The battery hatch of a firefighting robot is a low pitched roof in two sections. This is the rear section, which must shed water and close the gap up to the monitor's pedestal. Sixty a year.

Datum: on the deck's top and the centre line, below the joint with the front section; y runs rearward, z up, in mm.
- Joint: a straight valley at y = 0, z = 2, from x = −262 to 262. The front section rises from it toward the front. The two are welded together along it.
- Two posts at (±150, 77) carry the part from below. Their tops lie about 16 up and tilt outward by 8°, with M6 threads.
- The pedestal's foot runs from (±70, 99) to (±137, 189). Its walls lean inward and rise to z = 48.
- Flat deck panels begin at y = 185.
- Bare hands lift the hatch. Hot spray and soot fall on it.

Flat facets suit the pitch that the posts set, so the hood is laser-cut from 2 mm DC01, folded and painted.

One triangle rises from the valley to a peak 39 mm above the deck and 66 mm behind the joint. From its two sloping edges the roof halves fold away and slope outward at 8°, the tilt of the post tops, so the screws seat squarely. The halves meet along a short ridge. A flat blank can't fold shut there, so that seam is welded and ground.

Toward the pedestal the roof is notched to follow the leaning walls a few millimetres off. Two small flaps fold down at the rear and close the open ends against the deck, 1 mm short of the side panels. Two 6.6 mm holes take the post screws. Free edges are broken by 0.3 mm for the hands that lift it.

The part in build123d (millimetres):

```python
"""Hatch hood, in the robot's own axes: y runs forward, the deck's top is at z = 508 and the joint with the front section at y = 362."""

import math
from build123d import *

SIDES = (1, -1)  # right, left
RUN = 0.05
CLEAR = {3: 3.4, 4: 4.5, 5: 5.5, 6: 6.6, 8: 9, 10: 11, 12: 13.5, 16: 18, 20: 21}
SKIN, SEAM = 2, 0.3
EDGE_BREAK = 0.3  # chamfer on the cut edges of the outline, dressed at the bench
DECK_Z = 508
PANEL_X = 262
PLINTH_X = 114
PLINTH_FRONT = 240
PLINTH_NOSE_X = 58
PLINTH_SPREAD = 23
HATCH_REAR, HATCH_FRONT, HATCH_RISE, VALLEY, RIDGE_ENDS = 178, 683, 37, 362, (296, 520)
HATCH_SCREWS = [(s * 150, y) for s in SIDES for y in (285, 565)]
DOWN = (Align.CENTER, Align.CENTER, Align.MAX)
CUT = Mode.SUBTRACT


def sink(d, depth, *places):
    """Holes that go down from each place."""
    with Locations(*places):
        Cylinder(d / 2, depth, align=DOWN, mode=CUT)


def normal_of(points):
    return sum((a.cross(b) for a, b in zip(points, points[1:] + points[:1])), Vector()).normalized()


def folded(facets, t, outside, beside=(), seam=SEAM, edge=0):
    """Sheet of thickness t, bent at an inner radius of t. facets are the polygons of its outer side; a fourth number rounds a corner.
    Each is bent off the first earlier one that shares an edge with it; other shared edges, and those shared with beside, are welded seams.
    edge is the chamfer on the cut edges; with 0 they are as the laser leaves them."""
    rings = [[Vector(p[:3]) for p in f] for f in (*facets, *beside)]
    edges = lambda k: list(zip(rings[k], rings[k][1:] + rings[k][:1]))
    same = lambda e, f: (e[0] - f[0]).length + (e[1] - f[1]).length < 1e-6
    if normal_of(rings[0]).dot(Vector(outside)) < 0:
        rings[0].reverse()
    parent = {}
    for k in range(1, len(rings)):
        parent[k], flip = next((j, same(e, f)) for j in range(k) for e in edges(j) for f in edges(k) if same(e, f) or same(e, f[::-1]))
        if flip:
            rings[k].reverse()
    normals, solids, hinges = [normal_of(r) for r in rings], [], {}
    for k, facet in enumerate(facets):
        n, lines = normals[k], []
        for a, b in edges(k):
            along = (b - a).normalized()
            inward, back, hinge = n.cross(along), 0, None
            for j in (j for j in range(len(rings)) if j != k and any(same((b, a), e) for e in edges(j))):
                convex, half = normals[j].dot(inward) < 0, math.tan(math.radians(n.get_angle(normals[j])) / 2)
                if j < len(facets) and (parent.get(j) == k or parent.get(k) == j):
                    back, hinge = (2 * t if convex else t) * half, (j, convex)
                else:
                    back = seam + convex * t * half
            lines.append((a + inward * back, along, inward, hinge))
        points = [p + u * ((q - p).dot(w) / u.dot(w)) for (p, u, _, _), (q, _, w, _) in zip(lines[-1:] + lines, lines)]
        for i, line in enumerate(lines):
            if line[3]:
                hinges[k, line[3][0]] = (points[i], points[(i + 1) % len(points)], line[3][1])
        face = Face(Wire.make_polygon(points))
        for corner in (p for p in facet if len(p) > 3):
            face = face.fillet_2d(corner[3], [face.vertices().sort_by_distance(corner[:3])[0]])
        plate = Solid.extrude(face, n * -t)
        on_bend = lambda e: any(hinge and abs((e @ 0.5 - p).dot(inward)) < 1e-4 for p, _, inward, hinge in lines)
        rim = [e for e in plate.edges() if abs((e % 0.5).dot(n)) < 0.5 and not on_bend(e)]
        solids.append(plate.chamfer(edge, None, rim) if edge and rim else plate)
    for k in range(1, len(facets)):
        (a, b, convex), (d, c, _) = hinges[parent[k], k], hinges[k, parent[k]]
        along, way = (b - a).normalized(), 1 if convex else -1
        relief = lambda *ends: t / 2 * any(sum((p - q).length < 1e-6 for hinge in hinges.values() for q in hinge[:2]) > 1 for p in ends)  # where two bends meet
        start, end = max(0, (c - a).dot(along)) + relief(a, c), min((b - a).length, (d - a).dot(along)) - relief(b, d)
        rays = [v.normalized() * way for v in (normals[parent[k]], normals[parent[k]] + normals[k], normals[k])]
        centre = a + along * start - rays[0] * (2 * t if convex else t)
        arcs = [Edge.make_three_point_arc(*(centre + v * r for v in rays)) for r in (t, 2 * t)]
        ends = [Edge.make_line(centre + v * t, centre + v * 2 * t) for v in rays[::2]]
        solids.append(Solid.extrude(Face(Wire(arcs + ends)), along * (end - start)))
    return solids[0].fuse(*solids[1:], tol=1e-4).clean()


def flipped(points):
    return [(-p[0], *p[1:]) for p in points]


def both(*facets):
    return [f for facet in facets for f in (facet, flipped(facet))]


def across(points):
    """A symmetric outline from its right half."""
    return [*points, *flipped([p for p in reversed(points) if p[0]])]


def gable(x, y):
    """A point of the hatch's pitched top."""
    return x, y, DECK_Z + SKIN + HATCH_RISE * (1 - abs(x) / PANEL_X)


GABLE_SLOPE = math.degrees(math.atan2(HATCH_RISE, PANEL_X))
HATCH_SEATS = [Pos(gable(x, y)) * Rot(0, 0, 0 if x > 0 else 180) * Rot(0, GABLE_SLOPE, 0) for x, y in HATCH_SCREWS]
EAVES = [gable(PANEL_X, y) for y in (HATCH_REAR, VALLEY, HATCH_FRONT)]
RIDGE = [gable(0, y) for y in (PLINTH_FRONT + 9, *RIDGE_ENDS, HATCH_FRONT - 12)]
REAR_HIP, FRONT_HIP = (across([peak, EAVES[1]]) for peak in RIDGE[1:3])
edge = EDGE_BREAK

notch = [gable(PLINTH_NOSE_X + 10, PLINTH_FRONT + 13), gable(PLINTH_X - 12, HATCH_REAR + 34)]
roof, flap = [EAVES[0], EAVES[1], RIDGE[1], RIDGE[0], *notch], [EAVES[0], notch[1], (PLINTH_X + PLINTH_SPREAD, HATCH_REAR, DECK_Z + SKIN)]
with BuildPart() as hood:
    add(folded([REAR_HIP, *both(roof, flap)], SKIN, (0, 0, 1), beside=[FRONT_HIP], seam=2 * RUN, edge=edge))
    sink(CLEAR[6], SKIN, *HATCH_SEATS[::2])

result = hood.part
```
